- Floor of a shaking incubator's chamber and of the air duct beside it. It must hold 3 litres from broken flasks away from the drive below. 400 a year.
- Datum: the drive's vertical axis, x to the right, y to the back.
- Walls, inner faces: x -425 and 560, y ±290. The left rear corner is bent with a 2 mm inside radius; the others are square.
- Drive: comes up through the floor. Its 254 mm pulley must pass when it is fitted.
- Hatch rim: 1.5 mm sheet, 15 mm high, standing round that opening.
- Bearers below: support the floor from y ±137 to ±176.
- Two threaded pads on top, 30 x 36 mm, at x -181 and 207, y 140. No liquid may pass under them.
- Drain tube below: 7.7 mm bore, at x -214, y -110.
- Up to 60 °C; wiped with detergent or 70% ethanol.

To hold a spill, the floor is one sheet for chamber and duct, welded tight to the walls all round. It has only two openings, hatch and drain. It is cut by laser from 1.52 mm DC01, 985 x 580 mm, and powder-coated after welding. One corner is rounded to 2 mm to fill the wall's bend.

The hatch is 320 x 270 mm. Across its 270 mm the pulley passes with 8 mm each side, and the bearers leave hardly more. Lengthwise, the rim stays about 5 mm from the nearer pad.

Outside the rim lie 0.985 x 0.58 - 0.323 x 0.273 = 0.48 m², so 3 litres stand 6 mm deep, well under the 15 mm rim.

The drain hole equals the tube's bore. The tube is welded against the underside, so no edge stands up to hold liquid back. Under the pads the sheet has no holes. The floor is flat, so the last film has to be wiped up.

CAD program (CadQuery, mm):

```python
"""Chamber floor. Welded tight to the walls all round: chamber and duct are one pan, whose only outlet is the drain.

The drive's axis is at x = CX = -140 here, so every x is 140 less than in the brief.
"""

import cadquery as cq

THIN = 1.52
THIN_R = 2
PLINTH_X = (-512, 540)
PLINTH_MID = sum(PLINTH_X) / 2
DRAIN_AT = (-368, 113)
DRAIN = (PLINTH_MID + DRAIN_AT[0], -110)
STUB = (9.525, 0.9)
CX = -140
CHAMBER_W = 850
CHAMBER_D = 580
LEFT = CX - CHAMBER_W / 2
DUCT_END = 420
HATCH = (320, 270)

hatch = (
    cq.Workplane("XY")
    .center(CX, 0)
    .rect(*HATCH)
    .extrude(THIN)
    .edges("|Z")
    .fillet(THIN_R)
)

drain = (
    cq.Workplane("XY")
    .center(*DRAIN)
    .circle((STUB[0] - 2 * STUB[1]) / 2)
    .extrude(THIN)
)

result = (
    cq.Workplane("XY")
    .center((LEFT + DUCT_END) / 2, 0)
    .rect(DUCT_END - LEFT, CHAMBER_D)
    .extrude(THIN)
    .edges("|Z and <X and >Y")
    .fillet(THIN_R)
    .cut(hatch)
    .cut(drain)
)
```
